This piece closes the drive end of a servo motor and carries it on the machine. Datum is the mounting face, z rearward, y up.

- Machine: 80 j6 spigot, 3 high; four M6 screws on a 100 mm circle at 45 degrees, 12 mm washers behind.
- Bearing 47 x 14, front face at z 15. A wave spring, 41 x 46.5, fills z 12 to 15.
- Stator stack at z 49: 87 across, corners cut to 43.4 from the axis. Its winding ends reach forward to z 37.9 within 78 diameter.
- Four M5 tie screws at (±38.4, ±22), tips at z 10.
- Three 5 mm pins at (22, -38.4), (-22, 38.4), (-22, -38.4), front ends at z 17.
- A label runs across the top onto the stack, at y 43.5.

Loads: 757 N radial at the bearing, 9.5 Nm about the axis. Splashes from outside, 40 °C air. 6,000 a year.

The bearing must run true to the spigot, and the body must stay inside the washers. At 6,000 a year a die casting in A380 pays for its tool and gives the ribbed room behind the flange directly.

Spigot and bearing seat are turned in one chucking. A 42 mm lip at z 10 to 12 backs the spring. The hub wall is about 4.7 mm near its open end, and eight ribs tie it to the outer wall. Four thicker ribs hold M3 threads on a 65 mm circle.

The flange is 89 square and 6.5 thick. With 0.75 degrees of draft, the body's corners grow to 43.9 mm at the flange, only 0.1 mm inside the washers at 44, which the first castings must confirm. Tie threads start at z 18, so each screw engages 8 mm of aluminium. Pin holes sit in solid floors at z 28 and are reamed 12 deep. The top is milled level with the stack for the label. Paint covers the outside; the mounting face and spigot stay bare.

The part in build123d (millimetres):

```python
"""Front shield. Painted black; the mounting face, the spigot and the recess are masked and stay bright."""

from math import cos, radians, sin, tan
from build123d import *

FLANGE, FLANGE_T, FLANGE_CORNER = 89, 6.5, 4
AXIS_H = FLANGE / 2
SHIELD_L = 49
STACK_HALF, STACK_LOBE, LOBE_R = 43.5, 27.5, 5.8
STACK_CORNER = 33.8  # the recessed corners take an ISO 7089 M6 washer behind the flange
SHIELD_DRAFT = 0.75
STOCK = 0.5  # on the cast faces that are machined
LEAD = 0.5  # lead-in chamfers
PITCH = {3: 0.5, 4: 0.7, 5: 0.8}
SPIGOT_D, SPIGOT_H, BOLT_PCD, BOLT_D = 80, 3, 100, 7
RECESS_D, RECESS_AT = 52, 10
FACE_PCD, FACE_THREAD = 65, 6
TIE_X = 38.4
TIE_Y = 22
TIE_FLOOR_AT = 18
TIE_THREAD = 11
TIES = [(i * TIE_X, j * TIE_Y) for i, j in ((1, 1), (-1, 1), (-1, -1), (1, -1))]
LOBES = [(y, x) for x, y in TIES]  # the four lobes without a tie screw
DOWELS, EARTH_PIN = LOBES[1::2], LOBES[2]  # two dowels centre the stack, a spring pin earths it
PINNED = [*DOWELS, EARTH_PIN]
DOWEL_D = 5
DOWEL_FLOOR_AT = 28
DOWEL_DEEP = 12
DOWEL_CORE = 19
DOWEL_CORE_D = DOWEL_D - 0.5
DOWEL_ROOM = DOWEL_D + 1.4
FRONT_BEARING = (20, 47, 14, 28.6)
LIP_D, LIP_AT = 42, 12
WAVE_GAP = 3
FRONT_BEARING_AT = LIP_AT + WAVE_GAP
HUB_END_AT = FRONT_BEARING_AT + FRONT_BEARING[2] + 1.5


def polar(r, angle):
    return r * cos(radians(angle)), r * sin(radians(angle))


DIAGONALS = (45, 135, 225, 315)
BOLTS = [polar(BOLT_PCD / 2, a) for a in DIAGONALS]
FACE_HOLES = [polar(FACE_PCD / 2, a) for a in DIAGONALS]


def all_round(quarter):
    half = quarter + [(-x, y, r) for x, y, r in reversed(quarter) if x]
    return half + [(x, -y, r) for x, y, r in reversed(half) if y]


FLANGE_CORNERS = all_round([(AXIS_H, AXIS_H - FLANGE_CORNER, 4), (AXIS_H - FLANGE_CORNER, AXIS_H, 4)])
STACK_CORNERS = all_round([
    (STACK_HALF + 1.2, 0, 95), (STACK_HALF - 1.3, 16.5, 2), (STACK_HALF, 19, 3), (STACK_HALF, STACK_LOBE, LOBE_R),
    (STACK_CORNER, STACK_LOBE, 1.5), (STACK_LOBE, STACK_CORNER, 1.5), (STACK_LOBE, STACK_HALF, LOBE_R),
    (20.5, STACK_HALF, 1), (19, STACK_HALF - 0.8, 1), (17.5, STACK_HALF, 1)])


def corner_arcs(corners):
    """Start, middle and end of the arc at each corner; the corner itself where it is sharp."""
    points, arcs = [Vector(c[0], c[1]) for c in corners], []
    for k, (corner, p) in enumerate(zip(corners, points)):
        r = corner[2] if len(corner) > 2 else 0
        a, b = (points[k - 1] - p).normalized(), (points[(k + 1) % len(points)] - p).normalized()
        half = radians(a.get_angle(b)) / 2
        arcs.append([p + a * (r / tan(half)), p + (a + b).normalized() * (r / sin(half) - r), p + b * (r / tan(half))] if r else [p])
    return arcs


def outline(corners, plane=Plane.XY):
    arcs, edges = corner_arcs(corners), []
    for arc, following in zip(arcs, arcs[1:] + arcs[:1]):
        if len(arc) == 3:
            edges.append(Edge.make_three_point_arc(*arc))
        edges.append(Edge.make_line(arc[-1], following[0]))
    return plane * Face(Wire(edges))


def section(*corners):
    """Half a section (r, z), to be revolved about z."""
    return outline(corners, Plane.XZ)


def blind_hole(d, depth, drill, drill_depth):
    """A tapped or reamed hole that goes down from z = 0 and ends in the drill's point."""
    with BuildPart() as hole:
        revolve(section((0, 0), (d / 2, 0), (d / 2, -depth), (drill / 2, -depth), (drill / 2, -drill_depth),
                        (0, -drill_depth - drill / 2 * tan(radians(20)))), Axis.Z)
    return hole.part


def tapped(m, depth):
    return blind_hole(m, depth, m - PITCH[m], depth + 3 * PITCH[m])


def grooves(places, width, plane):
    """Round-ended grooves from the room outward to these places."""
    with BuildSketch(plane) as sketch:
        for place in places:
            end = plane.to_local_coords(Vector(*place, plane.origin.Z))
            SlotCenterPoint(end * 0.9, end, width)
    return sketch.sketch


def level(z):
    return Plane.XY.offset(z)


UP = (Align.CENTER, Align.CENTER, Align.MIN)
CUT = Mode.SUBTRACT
OVER = (180, 0, 0)


def front_shield_casting():
    recess, seat, floor, ribs = RECESS_D / 2 - STOCK, FRONT_BEARING[1] / 2 - 0.3, 2.5, 23
    with BuildPart() as room:  # round the bearing hub, with eight ribs and a groove into each lobe
        with BuildSketch(level(ribs + 1)) as pockets:
            Circle(38.8)
            Circle(28.7, mode=CUT)
            with PolarLocations(34, 4):
                Rectangle(16, 2.5, mode=CUT)
            with PolarLocations(34, 4, 45):  # these take the holes in the spigot face
                Rectangle(16, 5, mode=CUT)
            fillet(pockets.vertices(), 2.5)
        extrude(amount=floor - ribs - 1, taper=2)
        fillet(room.edges().group_by(Axis.Z)[0], 1.2)
        revolve(section((28.55, ribs, 0.8), (38.95, ribs, 0.8), (39.7, SHIELD_L + 1), (0, SHIELD_L + 1), (0, HUB_END_AT),
                        (28.2, HUB_END_AT, 1)), Axis.Z)
        mouth = -level(SHIELD_L + STOCK)
        extrude(grooves([p for p in LOBES if p not in PINNED], 4, mouth), SHIELD_L - floor - 1.5, taper=1.2)
        extrude(grooves(TIES, 7, mouth), SHIELD_L + STOCK - TIE_FLOOR_AT, taper=1.2)
        extrude(grooves(PINNED, DOWEL_ROOM, mouth), SHIELD_L + STOCK - DOWEL_FLOOR_AT, taper=1.2)
    with BuildPart() as casting:
        extrude(outline(FLANGE_CORNERS, level(-STOCK)), FLANGE_T + STOCK, taper=1.8)
        extrude(outline(STACK_CORNERS, -level(SHIELD_L + STOCK)), SHIELD_L + STOCK - FLANGE_T, taper=-SHIELD_DRAFT)
        with Locations((0, 0, -SPIGOT_H - STOCK)):
            Cone(SPIGOT_D / 2 + 0.4, SPIGOT_D / 2 + 0.6, SPIGOT_H, align=UP)
        add(room.part, mode=CUT)
        revolve(section((0, -SPIGOT_H - 1), (recess + 0.2, -SPIGOT_H - 1), (recess - 0.4, RECESS_AT - STOCK, 0.8),
                        (LIP_D / 2 - 0.7, RECESS_AT - STOCK), (LIP_D / 2 - 0.4, LIP_AT + STOCK),
                        (seat - 0.7, LIP_AT + STOCK, 0.8), (seat, HUB_END_AT), (0, HUB_END_AT)), Axis.Z, mode=CUT)
        with Locations(*[(x, y, TIE_FLOOR_AT - TIE_THREAD) for x, y in TIES]):
            Cone(1.4, 1.85, TIE_THREAD, align=UP, mode=CUT)  # cored leads of the tie screw threads
        with Locations(*[(x, y, DOWEL_FLOOR_AT - DOWEL_CORE) for x, y in PINNED]):
            Cone(DOWEL_CORE_D / 2 - 0.6, DOWEL_CORE_D / 2, DOWEL_CORE, align=UP, mode=CUT)  # and of the pin holes, in solid floors that close them all round
    return casting.part


spigot, recess, seat = SPIGOT_D / 2, RECESS_D / 2, FRONT_BEARING[1] / 2
with BuildPart() as shield:
    add(front_shield_casting())
    # mounting face, spigot, recess, lip, bearing seat and the face for the stack
    revolve(section((FLANGE, 0), (spigot, 0), (spigot, LEAD - SPIGOT_H), (spigot - LEAD, -SPIGOT_H),
                    (recess + LEAD, -SPIGOT_H), (recess, LEAD - SPIGOT_H), (recess, RECESS_AT, 0.4), (LIP_D / 2, RECESS_AT),
                    (LIP_D / 2, LIP_AT), (seat, LIP_AT), (seat, HUB_END_AT - LEAD), (seat + 2 * LEAD, HUB_END_AT + LEAD),
                    (seat + 2 * LEAD, SHIELD_L), (FLANGE, SHIELD_L)), Axis.Z, mode=Mode.INTERSECT)
    with Locations(*BOLTS):
        Cylinder(BOLT_D / 2, FLANGE_T, align=UP, mode=CUT)
    with Locations((0, STACK_HALF, FLANGE_T)):  # the top is level with the stack, for the label
        Box(FLANGE, 5, SHIELD_L, align=(Align.CENTER, Align.MIN, Align.MIN), mode=CUT)
    holes = tapped(3, FACE_THREAD), tapped(5, TIE_THREAD), blind_hole(DOWEL_D, DOWEL_DEEP, DOWEL_D - 0.2, DOWEL_DEEP + 1)
    with Locations(*[(x, y, -SPIGOT_H) for x, y in FACE_HOLES]):
        add(holes[0], rotation=OVER, mode=CUT)
    with Locations(*[(x, y, TIE_FLOOR_AT) for x, y in TIES]):
        add(holes[1], mode=CUT)
    with Locations(*[(x, y, DOWEL_FLOOR_AT) for x, y in PINNED]):
        add(holes[2], mode=CUT)

result = shield.part
```
